Brackets hold two plastic water tanks in a mobile cleaning machine: four fix the lower tank to the steel chassis plate, two fix the upper tank to the lower one. One design should serve all six places.

- Two flat faces meet at 90°. Each has an M6 thread 28 mm from the corner line, both in one plane. In the tanks these threads are brass inserts, 10 mm across and flush with the face.
- The tank's own edge at that corner is rounded to 15 mm.
- Load to allow for: the full upper tank, 60 kg, in a stop at 4 m/s², shared by two brackets; 120 N each.
- The tanks are rotomoulded and vary by up to 1% in size. Their threads lie up to 245 mm from the tank's middle, and the faces up to 156 mm, so a thread may be 2.5 mm out along the corner line and 1.6 mm across it.
- Expect splashed water.
- 1,800 a year.

Each bracket sees 120 N, 28 mm from its corner: 3.4 N m, which tries to open the bend. In 4 mm S235, 30 mm wide, the section modulus is 80 mm³ and the stress 42 MPa. So it needs no gusset, and a laser-cut strip with one bend is enough. Bare S235 would rust in the splashed water, so the bracket is painted after bending.

Both legs are 42 mm long with the middle of the slot 28 mm from the outer corner, so the bracket fits all six places. That leaves 14 mm beyond the middle of the slot, enough to seat an 18 mm washer, which reaches 9 + 2.5 = 11.5 mm when its screw stands at the slot's end.

Each leg has a slot for its M6 screw, 7 mm wide and 11 mm long, along the corner line in the upright leg and across it in the flat leg, with a wide M6 washer, 18 mm across, under each screw head. In round 7 mm holes the screw could sit only 0.5 mm off centre in any direction, which is too little for the spread of the mouldings: along the corner line the two holes together would take up 1 mm of the 2.5 mm, and across it one hole would take up 0.5 mm of the 1.6 mm. The slots take up 3 mm and 2.5 mm. Round holes that take up as much would be about as wide as the inserts, and the screws would draw these out of the tanks; beside a 7 mm slot the bracket still bears on them. In a stop the 120 N pulls along the slot in the flat leg, where only the clamped screw holds it: at a friction of 0.15 that takes 800 N, which an M6 screw gives at about 1 N m. The bracket has a right way round: the leg with the slot across the corner line lies on the chassis plate or under the upper tank. The inside bend radius equals the thickness, 4 mm.

The part in build123d (millimetres):

```python
"""Tank angle."""

from math import radians, sin, tan
from build123d import *

ANGLE_T, ANGLE_LEG, ANGLE_W, ANGLE_HOLE, ANGLE_SLOT = 4, 42, 30, 28, (11, 7)  # the last is the length and width of the slots


def place(origin, z_dir, x_dir=None):
    z_dir = Vector(z_dir).normalized()
    return Location(Plane(origin, x_dir or (Vector(0, 0, 1).cross(z_dir) if abs(z_dir.Z) < 0.999 else (1, 0, 0)), z_dir))


ANGLE_FOOT, ANGLE_BACK = Pos(0, -ANGLE_HOLE, 0), place((0, 0, ANGLE_HOLE), (0, -1, 0))
SUBTRACT = Mode.SUBTRACT


def outline(points, radius=0):
    """A face inside the points; a third number in a point is that corner's own radius."""
    corners, edges = [Vector(*p[:2]) for p in points], []
    for k, (p, here) in enumerate(zip(points, corners)):
        back, on = (corners[k - 1] - here).normalized(), (corners[(k + 1) % len(points)] - here).normalized()
        r, half = p[2] if len(p) > 2 else radius, radians(back.get_angle(on)) / 2
        edges.append((here + back * r / tan(half), here + (back + on).normalized() * r * (1 / sin(half) - 1), here + on * r / tan(half)) if r and half < 1.56 else (here,))
    lines = [Edge.make_line(a[-1], b[0]) for a, b in zip(edges, edges[1:] + edges[:1])]
    made = Face(Wire(lines + [Edge.make_three_point_arc(*e) for e in edges if len(e) > 1]))
    return made if made.normal_at().Z > 0 else -made


SIDE = Plane.YZ


def angle_section(foot, back, t):
    """About its outer corner, bent to an inside radius of its thickness."""
    return outline([(0, 0, 2 * t), (0, back), (-t, back), (-t, t, t), (-foot, t), (-foot, 0)])


with BuildPart() as angle:
    with BuildSketch(SIDE):
        add(angle_section(ANGLE_LEG, ANGLE_LEG, ANGLE_T))
    extrude(amount=ANGLE_W / 2, both=True)
    for p, turn in ((ANGLE_FOOT, 90), (ANGLE_BACK, 0)):  # across the corner line in the flat leg, along it in the upright one
        with BuildSketch(Plane(p)):
            SlotOverall(*ANGLE_SLOT, rotation=turn)
        extrude(amount=ANGLE_T + 1, both=True, mode=SUBTRACT)

result = angle.part
```
